This is the middle of a stepper motor's body. It holds the stator and keeps two end bells in line. Sizes are from its front face and the motor's axis, x across and y up.

- Stator stack: 81.1 mm across, lying 3 to 121 mm back. It must not turn at 100 °C under 12 N m. A 3 mm pin from the top, 117 mm back, keys it.
- Bells: 135 mm apart, with spigots 81.48 mm across and 2 mm long. The rotor has only a 0.1 mm air gap.
- Four M4 tie screws, 2.4 kN each, run through at (23, 38) and its quarter turns.
- A 3 mm pin at (17.5, −40) clocks each bell.
- A plug 12.8 mm wide drops in from above at x = 4, reaching 2 mm ahead of the rear face.
- A cable hood takes two M3 screws on top, at x = ±17.5, 127 mm back.
- Outside: within 86 mm square, clear of M6 screw heads on a 69.6 mm square.
- 12,000 a year, stored for months.

The section is the same from end to end apart from holes, seats and one notch, so it is extruded in 6063-T6, sawn, bored and painted.

- The stator seat is 81.0 mm, 0.1 mm tight. At 100 °C aluminium outgrows steel by about 0.07 mm, so 0.03 mm of grip remains at mid-tolerance. At the loosest limits the pin holds the stack.
- The stack stops on a shoulder with a 79 mm bore. A relief 0.4 mm deep in front of it lets the first sheet lie flat.
- Both bell seats are 81.5 mm and 2.2 mm deep, so the bells meet on their faces and not on the spigots' ends. They take their last cut with the stator in, true to its bore.
- The corners step in, leaving 5.4 mm from each mounting screw's axis to the body; an M6 head needs 5.
- Tie screws run in 4.8 mm channels, 1.5 mm from the stator seat. Four twins even out the walls.
- A notch 17 mm wide and 4 mm deep passes the plug.
- Two fine grooves run along each flank of the top.

The part in CadQuery (millimetres):

```python
"""Housing. Its front face is at z = 0, with z toward the shaft's tip. Names that end in _AT are stations from the motor's mounting face, 20 mm ahead of that face."""

import cadquery as cq

FRAME = 86
HALF = FRAME / 2
SIDE = 27.5  # half the width of a flat side
STEP = 32.5  # the step in each corner leaves room for an M6 socket head
STEP_CHAMFER = 3
SIDE_R = 2
STEP_R = 1.5
ROOT_R = 0.8
HOUSING_AT = -20
REAR_BELL_AT = -155
LEAD_IN = 0.5
DRILL_POINT = 0.3  # of a drill's diameter
SPIGOT_EDGE = 0.3
DOWEL_PLACE = (17.5, -40)  # a spring pin in each end of the housing clocks its bell
DOWEL_L = 8
DOWEL_OUT = 3.5  # it finds its hole before the spigot enters
TIE_X = 23
TIE_Y = 38
HOUSING_L = HOUSING_AT - REAR_BELL_AT
BELL_SEAT_D = 81.5
BELL_SEAT_L = 2.2
STATOR_SEAT_D = 81
SHOULDER_BORE = 79
SEAT_RELIEF = 0.4  # at the stator's shoulder, so that the first sheet lies flat
SEAT_RELIEF_L = 2
PLUG_NOTCH_DEEP = 4  # with the rear bell's notch, the motor plug's window
PLUG_NOTCH_R = 2.5
CHANNEL_D = 4.8
GROOVE_W = 0.8
GROOVE_DEEP = 0.3
GROOVES_Y = (36, 39)
PIN_D = 3  # spring pins ISO 8752
PIN_AT = -137
LEAD_NOTCH_X = 4
LEAD_NOTCH_W = 17
LEAD_NOTCH_Y = 29
SCREW_D = 3
SHEET = 0.5
STATOR_SHEETS = 236
STACK_L = STATOR_SHEETS * SHEET
STACK_FRONT_AT = -23  # 1 mm behind the front bell's spigot
STACK_REAR_AT = STACK_FRONT_AT - STACK_L
HOOD_AT = -147
HOOD_SCREW_Y = 17.5


def blind_hole(place, face, way, diameter, depth):
    """What a drill takes out of the face at that z, up (+1) or down (-1), with its point."""
    radius, floor = diameter / 2, face + way * depth
    return (
        cq.Workplane("XZ", origin=(*place, 0))
        .polyline([(0, face), (radius, face), (radius, floor), (0, floor + way * DRILL_POINT * diameter)])
        .close()
        .revolve(360, (0, 0), (0, 1))
    )


def corner_edges(body, low, high):
    """The body's upright edges whose smaller and larger distances from the middle planes lie in these ranges."""

    def fits(edge):
        near, far = sorted((abs(edge.Center().x), abs(edge.Center().y)))
        return low[0] < near < low[1] and high[0] < far < high[1]

    return body.edges("|Z").filter(fits)


def bell_seat_corners(face, way):
    """A bell's seat in the housing, from that end face inward, as (radius, z)."""
    radius = BELL_SEAT_D / 2
    return [(radius + SPIGOT_EDGE, face), (radius, face + way * SPIGOT_EDGE), (radius, face + way * BELL_SEAT_L)]


def stator_seat_corners():
    """The stator's seat from its mouth to its relieved shoulder, as (radius, z)."""
    radius, shoulder = STATOR_SEAT_D / 2, STACK_REAR_AT - HOUSING_AT
    mouth = radius - BELL_SEAT_D / 2 - BELL_SEAT_L
    return [(radius, mouth), (radius, shoulder + SEAT_RELIEF_L), (radius + SEAT_RELIEF, shoulder + 2 * SEAT_RELIEF), (radius + SEAT_RELIEF, shoulder), (SHOULDER_BORE / 2, shoulder)]


# four flat sides with a step in each corner
housing = (
    cq.Workplane("XY")
    .rect(2 * STEP, 2 * STEP)
    .extrude(-HOUSING_L)
    .edges("|Z")
    .chamfer(STEP_CHAMFER)
    .union(cq.Workplane("XY").rect(FRAME, 2 * SIDE).extrude(-HOUSING_L))
    .union(cq.Workplane("XY").rect(2 * SIDE, FRAME).extrude(-HOUSING_L))
)
housing = corner_edges(housing, (SIDE - 0.1, SIDE + 0.1), (HALF - 0.1, HALF + 0.1)).fillet(SIDE_R)
housing = corner_edges(housing, (STEP - STEP_CHAMFER - 0.1, STEP), (STEP - 0.1, STEP + 0.1)).fillet(STEP_R)
housing = corner_edges(housing, (SIDE - 0.1, SIDE + 0.1), (STEP - 0.1, STEP + 0.1)).fillet(ROOT_R)

# two fine grooves in each flank of the top side
for side in (-1, 1):
    for y in GROOVES_Y:
        groove = (
            cq.Workplane("XY")
            .polyline([(side * SIDE, y - GROOVE_W / 2), (side * (SIDE - GROOVE_DEEP), y), (side * SIDE, y + GROOVE_W / 2)])
            .close()
            .extrude(-HOUSING_L)
        )
        housing = housing.cut(groove)

# channels for the tie screws, and their twins, which even out the walls
for x, y in ((TIE_X, TIE_Y), (TIE_Y, TIE_X)):
    housing = housing.cut(cq.Workplane("XY").rarray(2 * x, 2 * y, 2, 2).circle(CHANNEL_D / 2).extrude(-HOUSING_L))

# the front bell's seat, the stator's, and the rear bell's; the bells' take their last cut with the stator in
rear_seat = [(SHOULDER_BORE / 2, BELL_SEAT_L + 2 * LEAD_IN - HOUSING_L), *bell_seat_corners(-HOUSING_L, 1)[::-1]]
bore = (
    cq.Workplane("XZ")
    .polyline([(0, 0), *bell_seat_corners(0, -1), *stator_seat_corners(), *rear_seat, (0, -HOUSING_L)])
    .close()
    .revolve(360, (0, 0), (0, 1))
)
housing = housing.cut(bore)

# a blind hole in each end for the pin that clocks the bell
for face, way in ((0, -1), (-HOUSING_L, 1)):
    housing = housing.cut(blind_hole(DOWEL_PLACE, face, way, PIN_D, DOWEL_L - DOWEL_OUT))

# under the hood: the notch for the motor plug
plug_notch = (
    cq.Workplane("XZ", origin=(LEAD_NOTCH_X, HALF, -HOUSING_L))
    .rect(LEAD_NOTCH_W, 2 * PLUG_NOTCH_DEEP)
    .extrude(HALF - LEAD_NOTCH_Y)
    .edges("|Y")
    .fillet(PLUG_NOTCH_R)
)
housing = housing.cut(plug_notch)

# the hood's two tapped holes and the spring pin's hole
top = cq.Workplane("XZ", origin=(0, HALF, 0))
hood_holes = (
    top.pushPoints([(x, HOOD_AT - HOUSING_AT) for x in (-HOOD_SCREW_Y, HOOD_SCREW_Y)])
    .circle(SCREW_D / 2)
    .extrude(HALF / 2)
)
pin_hole = cq.Workplane("XZ", origin=(0, HALF, PIN_AT - HOUSING_AT)).circle(PIN_D / 2).extrude(HALF / 2)
housing = housing.cut(hood_holes).cut(pin_hole)

result = housing
```
